Beginners fly this 43 g quadcopter into walls and drop it upside down from 1.5 m (0.63 J). The guard keeps propellers and body off whatever it hits.

Datum: craft centre, floor z = 0; mm.
- Four 55 mm propellers at (±38, ±38), blades at z 32.8, hub tops z 37.1. They go on after the guard.
- Body: 69 x 34, with an aerial up to z 33.5; arms 6.8 wide run from it to the pods, below z 22.5.
- Under each propeller is a pod to hold on to. Its skirt's lower edge is at z 18, radius 5.95, centred 0.55 inboard of the motor axis; the neck below has radius 5.5. Its outboard side is flat, 4.7 from the axis.
- A 4 mm peg stands 8.3 outboard of each axis, z 15.2 to 21, joined to the pod by a 1.4 mm web up to z 17.4.
- Pegs may be 0.45 out of place across the diagonal.
- Removable by hand, about 10 N a pod.
- Packed space: 165 x 165 x 55.
- 200,000 yearly.

A guard has to bend and spring back, so it is PA6, injection moulded in one piece. A closed frame passes a knock on one side to all four pods.

Four lobes of 34.2 mm radius, 1.6 mm wide and 1.2 mm thick, clear the blade tips by 5.9 mm. Straight bars join them, and the whole measures 146 mm. An arch peaks at z 45.9, to hold the hubs of the upside-down craft clear of a flat floor. Two struts a lobe pass under the blades and flare where they meet the ring.

Alone, the arch is too weak for this. A 1.7 x 1.4 mm bar with round sides over 130 mm, it buckles at 0.6 N at most while the nylon is dry, and at about 0.2 N when it is moist. The craft weighs 0.42 N, so a moist arch by itself wouldn't carry it even at rest. In a 1.5 m drop, the bare arch would take under 0.01 J of the 0.63 J in the 8.7 mm down to the ring's top. The hubs lie only 0.1 mm below that top, so they would strike the floor.

So a stop hangs under the crown: two crossed ribs, 12 mm long and 1.6 mm thick at the arch, down to z 32.5, with their foot curved like the canopy about 0.5 mm below. It adds 0.4 g. The body then takes the blow: as the foot lands on the canopy, the hubs are still 45.9 - 0.5 - 37.1 = 8.3 mm off the floor. To stop 0.63 J within those 8.3 mm, the roof must push back with 76 N on average. The roof itself has less room: at one rib's end the cell's socket stands only 30.0 - 26.6 = 3.4 mm under it, and to stop short of that takes 0.63 / 0.0034 = 185 N on average. Drops from 1.5 m must still show that the canopy's 0.9 mm ABS roof bears it and stays off the socket.

At each pod a collar of 5.6 mm inner radius snaps under the skirt. It catches by nearly 0.6 mm at its tips, on a 45 degree ramp that lets a firm pull free it. Cheeks hang from the collar along the pod's foot.

The block over each peg has a socket of 4.5 to 4.6 mm, which absorbs the 0.45 mm scatter. The collar and the web's slot do the placing.

The part in FreeCAD (millimetres):

```python
"""Guard."""

import math

import FreeCAD as App
import Part
from FreeCAD import Vector

MOTOR_PITCH = 76  # between neighbouring rotors
ARM = MOTOR_PITCH / math.sqrt(2)  # centre to rotor
ARM_ANGLES = (225, 135, 45, 315)  # front left, front right, rear right, rear left
DRAFT = 1
BORE_DRAFT = 0.6
SEAM = 18  # height of the joint between the shells
NECK_R = 5.5
POD_FLAT = 4.7  # the outer side of each pod, behind the guard's block
LEDGE_TOP = 15.2
PEG_AT = 8.3
PEG_D = 4
PEG_ROOM = 0.6  # in its socket: across the diagonal, guard and shell scatter by 0.45; collar and web place the block
PEG_WEB, PEG_WEB_TOP, PEG_PLAY = 1.4, 17.4, 0.2  # the web ties each peg to its pod
LOBE_R, RING_Z, RING = 34.2, 36.6, (1.6, 1.2)  # centre line and section
BRIDGE_AT, RING_BLEND = 65, 3  # the straight bars between the lobes
LOBE_END = math.degrees(math.acos((BRIDGE_AT - MOTOR_PITCH / 2) / LOBE_R)) + 45  # from the arm's line
STRUT_LINE = [(6.6, SEAM), (14.3, SEAM), (32.5, 29.6), (33.3, RING_Z)]  # distance from the rotor, height
STRUT_BEND = 4
FLARE = (1.9, 3.2, 1.2)  # where a strut spreads into the ring: reach, height, thickness
STRUT = [(0.65, 0.5), (1.1, 0), (0.8, -1.6)]  # half section about that line
ARCH_TOP, ARCH_END, ARCH, ARCH_FORK = 45.2, 37.7, (1.7, 1.4), 45
BRANCH_LINE, BRANCH = [(40, 0), (53, 4.4), (BRIDGE_AT, 12.5)], (1.4, 1.2)
KNUCKLE_R = 0.78  # where each branch turns down onto its bridge
STOP, STOP_FOOT = (12, 1.6), (32.5, 20.5)  # ribs under the crown: length, thickness; their foot: height, radius across, about 0.5 above the canopy
BLOCK = (POD_FLAT + 0.15, 11.8, 7.4)  # inner face, outer face, width
BLOCK_BOTTOM = LEDGE_TOP + PEG_PLAY  # overtravel, so that the collar always clicks under the skirt
BLOCK_TOP, BLOCK_CORNER, BLOCK_STEP = 22.5, 2.6, 0.15  # it steps in above the collar
COLLAR_R, COLLAR_RAMP = (NECK_R + 0.1, 7), 0.6  # a ramp of 45 degrees under the skirt lets a firm pull take it off
CHEEK_SPAN, CHEEK_END, CHEEK_CORNER = 66, (6.5, 10.7), 1.4  # degrees; outer radius and height of the hanging end
ORIGIN, UP = Vector(0, 0, 0), Vector(0, 0, 1)
PODS = [
    App.Placement(ORIGIN, App.Rotation(UP, angle)) * App.Placement(Vector(ARM, 0, 0), App.Rotation())
    for angle in ARM_ANGLES
]  # x points away from the body


def tan(degrees):
    return math.tan(math.radians(degrees))


def both_sides(half):
    """A half section (across, up), followed by its mirror image."""
    return [*half, *((-a, b) for a, b in reversed(half))]


def rounded(points, radii, close=True):
    """A wire through points, with a radius for each corner (0 keeps it sharp)."""
    corners = []
    for i, (point, radius) in enumerate(zip(points, radii)):
        if not radius:
            corners.append((point,))
            continue
        back = (points[i - 1] - point).normalize()
        ahead = (points[(i + 1) % len(points)] - point).normalize()
        half = back.getAngle(ahead) / 2
        reach = radius / math.tan(half)
        middle = point + (back + ahead).normalize() * (radius / math.sin(half) - radius)
        corners.append((point + back * reach, middle, point + ahead * reach))
    edges = []
    for i, corner in enumerate(corners):
        if i or close:
            edges.append(Part.LineSegment(corners[i - 1][-1], corner[0]).toShape())
        if len(corner) == 3:
            edges.append(Part.Arc(*corner).toShape())
    return Part.Wire(edges)


def slot(centre, across, normal, length, width):
    """A wire with two round ends, whose centres are length apart."""
    side = normal.cross(across) * (width / 2)
    left, right = centre - across * (length / 2), centre + across * (length / 2)
    tip = across * (width / 2)
    return Part.Wire([
        Part.LineSegment(left - side, right - side).toShape(),
        Part.Arc(right - side, right + tip, right + side).toShape(),
        Part.LineSegment(right + side, left + side).toShape(),
        Part.Arc(left + side, left - tip, left - side).toShape(),
    ])


def turned(points, arc):
    """A sector of a solid of revolution about z through points (radius, height), centred on +x."""
    face = Part.Face(Part.makePolygon([Vector(r, 0, z) for r, z in [*points, points[0]]]))
    return face.revolve(ORIGIN, UP, arc).rotated(ORIGIN, UP, -arc / 2)


def post(diameter, start, end, draft=DRAFT):
    """A round boss or core pin that has its diameter at the free end and grows toward start."""
    height = end - start
    return Part.makeCone(diameter / 2 + height * tan(draft), diameter / 2, height, Vector(0, 0, start))


def rib(length, width, top, bottom, draft, x=0):
    """A rectangular block centred on x that has its size at the top and shrinks downward by draft."""
    sections = []
    for z, less in ((top, 0), (bottom, (top - bottom) * tan(draft))):
        a, b = length / 2 - less, width / 2 - less
        sections.append(Part.makePolygon([
            Vector(x - a, -b, z), Vector(x + a, -b, z), Vector(x + a, b, z), Vector(x - a, b, z), Vector(x - a, -b, z),
        ]))
    return Part.makeLoft(sections, True, True)


def arch_height(x):
    """The arch is one circular arc from bridge to bridge."""
    rise = ARCH_TOP - ARCH_END
    radius = (BRIDGE_AT**2 + rise**2) / (2 * rise)
    return ARCH_TOP - radius + math.sqrt(radius**2 - x**2)


def bar(edges, section):
    """A flat bar with round sides along a path."""
    first = edges[0]
    start, way = first.valueAt(first.FirstParameter), first.tangentAt(first.FirstParameter)
    width, height = section
    profile = slot(start, way.cross(UP).normalize(), way, width - height, height)
    return Part.Wire(edges).makePipeShell([profile], True, False)


def guard_ring():
    """Four lobes round the propellers, joined by straight bridges."""
    middle = MOTOR_PITCH / 2
    bridge_end = middle - math.sqrt((LOBE_R + RING_BLEND) ** 2 - (BRIDGE_AT + RING_BLEND - middle) ** 2)
    lobe = Vector(middle, middle, RING_Z)
    blend = Vector(bridge_end, BRIDGE_AT + RING_BLEND, RING_Z)
    start = Vector(bridge_end, BRIDGE_AT, RING_Z)
    end = lobe + (blend - lobe).normalize() * LOBE_R
    between = blend + (start + end - blend * 2).normalize() * RING_BLEND
    start_2, between_2, end_2 = [Vector(p.y, p.x, p.z) for p in (start, between, end)]
    quarter = [
        Part.LineSegment(Vector(-bridge_end, BRIDGE_AT, RING_Z), start).toShape(),
        Part.Arc(start, between, end).toShape(),
        Part.Arc(end, lobe + Vector(1, 1, 0).normalize() * LOBE_R, end_2).toShape(),
        Part.Arc(end_2, between_2, start_2).toShape(),
    ]
    return bar([edge.rotated(ORIGIN, UP, -90 * i) for i in range(4) for edge in quarter], RING)


def guard_arch():
    """The bar over the body, forked at both ends."""
    spine = Part.Arc(*[Vector(x, 0, arch_height(x)) for x in (-ARCH_FORK, 0, ARCH_FORK)]).toShape()
    branches = [
        Part.Arc(*[Vector(end * x, side * y, arch_height(x)) for x, y in BRANCH_LINE]).toShape()
        for end in (-1, 1)
        for side in (-1, 1)
    ]
    arch = bar([spine], ARCH)
    for branch in branches:
        first, last = branch.FirstParameter, branch.LastParameter
        end, back = branch.valueAt(last), branch.valueAt(first + 0.93 * (last - first))
        arch = arch.fuse(bar([branch], BRANCH))
        arch = arch.fuse(Part.makeSphere(KNUCKLE_R, end))
        end, back = Vector(end.x, end.y, RING_Z), Vector(back.x, back.y, RING_Z)
        foot = slot((end + back) * 0.5, (end - back).normalize(), UP, end.distanceToPoint(back), 2 * KNUCKLE_R - 0.1)
        arch = arch.fuse(Part.Face(foot).extrude(Vector(0, 0, ARCH_END - RING_Z + 0.1)))
    return arch


def guard_stop():
    """Two crossed ribs that pass a blow on the arch's crown to the canopy."""
    length, thickness = STOP
    foot, radius = STOP_FOOT
    stop = rib(length, thickness, ARCH_TOP, foot - 2, DRAFT).fuse(rib(thickness, length, ARCH_TOP, foot - 2, DRAFT))
    return stop.cut(Part.makeCylinder(radius, 2 * length, Vector(-length, 0, foot - radius), Vector(1, 0, 0)))


def guard_strut(side):
    """It flares into the lobe on one hand and into the bridge on the other."""
    reach, rise, thickness = FLARE
    line = rounded([Vector(x, 0, z) for x, z in STRUT_LINE], [0, STRUT_BEND, STRUT_BEND, 0], close=False)
    start, height = STRUT_LINE[0]
    section = [Vector(start, y, height + z) for y, z in both_sides(STRUT)]
    strut = line.makePipeShell([rounded(section, [0.35] * len(section))], True, False)
    for heading in (-90, 135 - LOBE_END):
        angle = math.radians(side * heading)
        way = Vector(math.cos(angle), math.sin(angle), 0)
        sections = []
        for z, start, length, width in ((RING_Z - rise, LOBE_R - 0.4, 0.1, thickness - 0.2), (RING_Z, LOBE_R, reach, thickness)):
            sections.append(slot(Vector(start, 0, z) + way * (length / 2), way, UP, length, width))
        strut = strut.fuse(Part.makeLoft(sections, True, True))
    return strut


def guard_cheek(waist):
    """It hangs from the collar along the foot, with round lower corners."""
    bore_r, collar_r = COLLAR_R
    end_r, end = CHEEK_END
    half = bore_r * math.sin(math.radians(CHEEK_SPAN / 2))
    cheek = turned([(bore_r + 0.05, waist), (collar_r - 0.1, waist), (end_r, end - 0.1), (bore_r + 0.15, end - 0.1)], CHEEK_SPAN)
    outline = [Vector(0, y, z) for y, z in both_sides([(half, end), (half + 1.2, SEAM)])]
    return cheek.common(Part.Face(rounded(outline, [CHEEK_CORNER] * 4)).extrude(Vector(collar_r + 1, 0, 0)))


def collar_ramp():
    """What the ramp takes off the collar above a cheek."""
    bore_r, low = COLLAR_R[0], SEAM - COLLAR_RAMP - 0.1
    return turned([(bore_r - 0.3, low), (bore_r - 0.1, low), (bore_r + COLLAR_RAMP + 0.1, SEAM + 0.1), (bore_r - 0.4, SEAM + 0.1)], CHEEK_SPAN + 2)


def guard_mount():
    """A block that slides onto the pod's peg, a collar that snaps under its skirt, and two struts."""
    inner, outer, width = BLOCK
    bore_r, collar_r = COLLAR_R
    sections = []
    for z, edge in ((BLOCK_BOTTOM, 0), (SEAM, 0), (SEAM + BLOCK_STEP, BLOCK_STEP), (BLOCK_TOP - 0.5, BLOCK_STEP), (BLOCK_TOP - 0.15, 0.3), (BLOCK_TOP, 0.65)):
        less = edge + abs(z - SEAM) * tan(DRAFT)
        near, far, y = inner + less, outer - less, width / 2 - less
        corner = BLOCK_CORNER - less
        sections.append(rounded([Vector(near, -y, z), Vector(far, -y, z), Vector(far, y, z), Vector(near, y, z)], [0, corner, corner, 0]))
    mount = Part.makeLoft(sections, True, True)
    waist = BLOCK_BOTTOM + 0.2
    mount = mount.fuse(turned([(bore_r, SEAM), (collar_r, SEAM), (collar_r - 0.1, waist), (bore_r + 0.05, waist)], 2 * LOBE_END + CHEEK_SPAN))
    for side in (-1, 1):
        angle = side * LOBE_END
        mount = mount.cut(collar_ramp().rotated(ORIGIN, UP, angle))
        mount = mount.fuse(guard_cheek(waist).rotated(ORIGIN, UP, angle))
        mount = mount.fuse(guard_strut(side).rotated(ORIGIN, UP, angle))
    socket = post(PEG_D - 0.14 + PEG_ROOM, LEDGE_TOP - 1, BLOCK_TOP - 1.1, BORE_DRAFT)
    mount = mount.cut(socket.translated(Vector(PEG_AT, 0, 0)))
    mouth = (PEG_D + PEG_ROOM) / 2 + 0.3
    mount = mount.cut(Part.makeCone(mouth, 0, mouth, Vector(PEG_AT, 0, BLOCK_BOTTOM)))
    web_top = PEG_WEB_TOP + 2 * PEG_PLAY
    web_bottom = web_top + LEDGE_TOP - 1 - PEG_WEB_TOP
    return mount.cut(rib(PEG_AT, PEG_WEB + 2 * PEG_PLAY, web_top, web_bottom, -DRAFT, PEG_AT / 2))


guard = guard_ring().fuse(guard_arch()).fuse(guard_stop())
mount = guard_mount()
guard = guard.fuse([mount.transformed(pod.toMatrix()) for pod in PODS]).removeSplitter()

result = guard
Part.show(result)
```
